Three of these, 120 a year in all, bolt to the sliding jaws of a 500 mm scroll chuck for welding pipe. They grip pipe of 30 to 273 mm outside and, refitted if need be, flanges up to 405 mm. Each sliding jaw is 40 mm wide. It has a lengthwise tongue 18 mm wide and 3 mm high, a cross slot 16 mm wide and 5 mm deep at its middle, and two M12 threads 45 mm either side of the slot. The slot's centre moves between 90 and 232.5 mm from the chuck's axis. Grip reaches 25 kN a jaw. Pipe is often scaled, spatter lands on everything, and the welding current passes through.

At the innermost position the slot is 90 mm out, so the nose stands 77.5 mm inboard of it and closes to 25 mm diameter. The nose narrows to a 10 mm land.

The jaw is 155 mm long, with its tenon and both screws symmetrical about the middle, so it fits either way round. Steps at 74, 48 and 22 mm height give two risers. Reversed, the lower riser reaches 414 mm diameter and the upper one goes further.

The tenon takes the grip: 25 kN on 38 x 4.5 mm is 146 MPa. The M12 screws only hold the jaw down, and their heads seat 10 mm above its base.

Nose and risers have grooves 2 mm wide, 6 mm apart, to bite through scale. The jaw is milled from 42CrMo4, and its gripping faces are hardened and ground as a set.

The part in build123d (millimetres):

```python
"""Top jaw. Stepped, and reversible on its tenon for large flanges.

The origin is at the foot of the nose, on the sliding jaw's face: x runs along the jaw, with the slot's centre at 77.5, and z away from the chuck.
"""

from build123d import *

CLEAR = {4: 4.5, 6: 6.6, 8: 9, 10: 11, 12: 13.5, 16: 17.5}  # ISO 273, medium
COUNTERBORE = {8: (15, 9), 10: (17, 11), 12: (19, 13)}  # diameter, depth
JAW_W = 40
JAW_L = 155
TENON_W, TENON_L, TENON_H, TENON_RELIEF, TENON_PLAY, TENON_GAP = 16, 38, 4.5, 42, 0.04, 0.5
TONGUE_W, TONGUE_H = 18, 3  # along the jaw, as in ISO 3442
JAW_SCREW_SPAN = 90
JAW_SCREW_SEAT = 10
JAW_STEPS, STEP_R, NOSE_LAND, NOSE_L = [(52, 74), (103, 48), (JAW_L, 22)], 150, 10, 9
STEP_CROWN = 0.3  # ground off each step after hardening, which leaves a land
SERRATION_LAND, SERRATION_PITCH, SERRATION_W, SERRATION_DEPTH = 3, 6, 2, 1.2  # on the nose and both risers
JAW_SCREWS = [(JAW_L / 2 + side * JAW_SCREW_SPAN / 2, 0) for side in (-1, 1)]
ON_FLOOR, HANGING = (Align.CENTER, Align.CENTER, Align.MIN), (Align.CENTER, Align.CENTER, Align.MAX)


def facing(way, across):
    """A way of placing: the piece's z points along way and its x along across."""
    return lambda x, y, z: Location(Plane((x, y, z), x_dir=across, z_dir=way))


up = facing((0, 0, 1), (1, 0, 0))


def on(z, points):
    return [up(x, y, z) for x, y in points]


def turned(*corners):
    """Half section of a round piece through its corners: (diameter, z), or (diameter, z, chamfer)."""
    spots, outline = [Vector(c[0] / 2, c[1]) for c in corners], []
    for k, (corner, spot) in enumerate(zip(corners, spots)):
        beside = (spots[k - 1], spots[(k + 1) % len(spots)])
        outline += [spot + (other - spot).normalized() * corner[2] for other in beside] if len(corner) > 2 else [spot]
    return Plane.XZ * Face(Wire.make_polygon(outline))


def lathed(*corners):
    with BuildPart() as piece:
        revolve(turned(*corners), Axis.Z)
    return piece.part


def bore(d, depth, places):
    with Locations(*places):
        Cylinder(d / 2, depth, align=HANGING, mode=Mode.SUBTRACT)


def serrations(floor, top):
    """The heights of the grooves' lower sides, on a gripping face; on a riser the first is the grinding wheel's run-out."""
    return range(floor, top - SERRATION_LAND, SERRATION_PITCH)


RISERS = [(end, floor, top) for (end, top), (_, floor) in zip(JAW_STEPS, JAW_STEPS[1:])]
NOSE_SERRATIONS = serrations(SERRATION_PITCH, JAW_STEPS[0][1])
TONGUE_GROOVE = TONGUE_H + TENON_GAP


def ring(inside, outside, high):
    return lathed((inside, 0), (outside, 0), (outside, high), (inside, high))


half, height = JAW_W / 2, JAW_STEPS[0][1]
with BuildPart() as jaw:
    for end, step in JAW_STEPS:
        with BuildSketch():
            Polygon((0, -NOSE_LAND / 2), (NOSE_L, -half), (end, -half), (end, half), (NOSE_L, half), (0, NOSE_LAND / 2), align=None)
            with Locations((end + STEP_CROWN - STEP_R, 0)):
                Circle(STEP_R, mode=Mode.INTERSECT)
        extrude(amount=step)
    with Locations((JAW_L / 2, 0)):
        Box(JAW_L, TONGUE_W, TONGUE_GROOVE, align=ON_FLOOR, mode=Mode.SUBTRACT)
        Box(TENON_RELIEF, JAW_W, TONGUE_GROOVE, align=ON_FLOOR, mode=Mode.SUBTRACT)
    with Locations((JAW_L / 2, 0, -TENON_H)):
        Box(TENON_W - TENON_PLAY, TENON_L, TENON_H + TONGUE_GROOVE, align=ON_FLOOR)
    with Locations(*[(0, 0, z) for z in NOSE_SERRATIONS]):
        Box(2 * SERRATION_DEPTH, JAW_W, SERRATION_W, align=ON_FLOOR, mode=Mode.SUBTRACT)
    for end, floor, top in RISERS:
        with Locations(*[(end - STEP_R, 0, z) for z in serrations(floor, top)]):
            add(ring(2 * (STEP_R - SERRATION_DEPTH), 2 * STEP_R + 1, SERRATION_W), mode=Mode.SUBTRACT)
    bore(CLEAR[12], height, on(height, JAW_SCREWS))
    bore(COUNTERBORE[12][0], height - JAW_SCREW_SEAT, on(height, JAW_SCREWS))

result = jaw.part
```
